Design the upright that carries a robot arm's shoulder drive, 60 a year. The datum is the shoulder axis; x is forward, z up. A reducer with a 113 mm spigot and eight M6 holes on a 125 circle bolts on from outside and turns the arm with up to 430 N m. Turret braking adds 412 N m about the vertical. The upright stands against the side of a base block with M8 threads at x = −95, −50, −5 and 40 and 6 mm dowels at −140 and 17, all at z = −162.5. A 60 mm square motor passes through at (−165, −40). Its plugs reach 40 forward of its axis, it slides ±3 along x, and its bracket has M5 screws at ±18 by ±42. A levelling rod pivots on an M8 bolt at (−90, 95). Covers leave x = −214 to 75 and z above −175. Dusty.

Everything bolts to one plane, so a flat plate does the job. I choose 12 mm 6061-T6, laser cut and drilled in a jig, where the 6.02 mm dowel holes are also reamed, with only the 113.04 mm reducer seat finished on the mill. Its thickness gives the M6 threads two diameters.

Turret braking twists the plate. The narrowest section below the reducer's screws, beside the motor opening, is about 188 mm wide. The shear there is 3 × 412,000 / (188 × 12²) = 46 MPa, which the alloy bears easily. I keep the window lower down to 70 × 45 mm, so that section stays wider than this one.

The motor opening is 66 mm high and ends 46 mm forward of the motor's axis, leaving 3 mm past the plugs at full slide. A rounded crown of 72 mm radius surrounds the reducer, and a horn rises from it to the levelling rod's bolt. Two dowel holes locate the plate; four M8 screws clamp it.

The part in CadQuery (millimetres):

```python
"""Right cheek: the upright for the shoulder drive. The shoulder axis is at x = 95, z = 730, and the outer face, which takes the reducer, at y = 0. Side -1 is this plate; side 1 is the left one, for the elbow drive."""

import math
import cadquery as cq

TURRET_Z = 555
SHOULDER = (95, 730)
LEVEL_UPPER = (-90, 95)
CHEEK_T = 12
CHEEK_WINDOW_X = {-1: (10, 80), 1: (10, 135)}  # the right cheek carries the arm, and has the wider front leg
BASE_SCREWS = [(x, TURRET_Z + 12.5) for x in (0, 45, 90, 135)]
BASE_DOWELS = [(x, TURRET_Z + 12.5) for x in (-45, 112)]
MOTOR_AT = {-1: (-70, 690), 1: (-70, 622)}  # right: shoulder, left: elbow
BRIDGE_SCREWS = [(x, z) for x in (-18, 18) for z in (-42, 42)]


def polar(length, angle):
    return length * math.cos(math.radians(angle)), length * math.sin(math.radians(angle))


def shifted(points, by):
    return [(p[0] + by[0], p[1] + by[1]) for p in points]


def ring(d, count, start=0):
    return [polar(d / 2, start + 360 * k / count) for k in range(count)]


HORN, = shifted([LEVEL_UPPER], SHOULDER)
CLEAR = {3: 3.4, 4: 4.5, 5: 5.5, 6: 6.6, 8: 9, 10: 11}
WAVE_FLANGE = ring(125, 8, 22.5)
LEAD_IN = 0.4


def window(x0, x1, z0, z1, radius):
    return (
        cq.Workplane("XZ")
        .center((x0 + x1) / 2, (z0 + z1) / 2)
        .rect(x1 - x0, z1 - z0)
        .extrude(-CHEEK_T)
        .edges("|Y")
        .fillet(radius)
    )


def hull(circles):
    """The outline of a band laid anticlockwise round circles (x, y, radius); it passes inside those of negative radius."""
    runs = []
    for (ax, ay, ar), (bx, by, br) in zip(circles, circles[1:] + circles[:1]):
        out = math.degrees(math.atan2(by - ay, bx - ax) - math.acos((ar - br) / math.hypot(bx - ax, by - ay)))
        runs.append((*shifted([polar(ar, out)], (ax, ay)), *shifted([polar(br, out)], (bx, by)), out))
    outline = cq.Workplane("XZ").moveTo(*runs[-1][1])
    for (x, y, radius), before, run in zip(circles, runs[-1:] + runs, runs):
        turn = (run[2] - before[2]) % 360 - 360 * (radius < 0)
        middle, = shifted([polar(radius, before[2] + turn / 2)], (x, y))
        outline = outline.threePointArc(middle, run[0]).lineTo(*run[1])
    return outline.close()


side = -1

x, z = MOTOR_AT[side]
back, low, crown = x - 36, TURRET_Z + 1, 72
horn = [(30, 790, -8), (*HORN, 15), (-30, 753, -12)] if side < 0 else [(5, 741, -15)]
top = 745 if side < 0 else 726
shape = [(back + 6, low + 6, 6), (SHOULDER[0] + crown - 12, low + 6, 6), (*SHOULDER, crown), *horn, (back + 6, top - 6, 6)]

part = hull(shape).extrude(-CHEEK_T).pushPoints([SHOULDER]).hole(113.04)
# the lead-in of the reducer's seat; only the crown has a larger radius
part = (
    part.faces("<Y" if side < 0 else ">Y")
    .edges(cq.selectors.RadiusNthSelector(-2))
    .chamfer(LEAD_IN)
)
part = (
    part.cut(window(back - 10, x + 46, z - 33, z + 33, 4))
    .cut(window(*CHEEK_WINDOW_X[side], 595, 640, 15))
    .pushPoints(shifted(WAVE_FLANGE, SHOULDER)).hole(6)
    .pushPoints(shifted(BRIDGE_SCREWS, (x, z))).hole(5)
    .pushPoints(BASE_SCREWS).hole(CLEAR[8])
    .pushPoints(BASE_DOWELS).hole(6.02)
)
if side < 0:
    part = part.pushPoints([HORN]).hole(8.1)

result = part
```
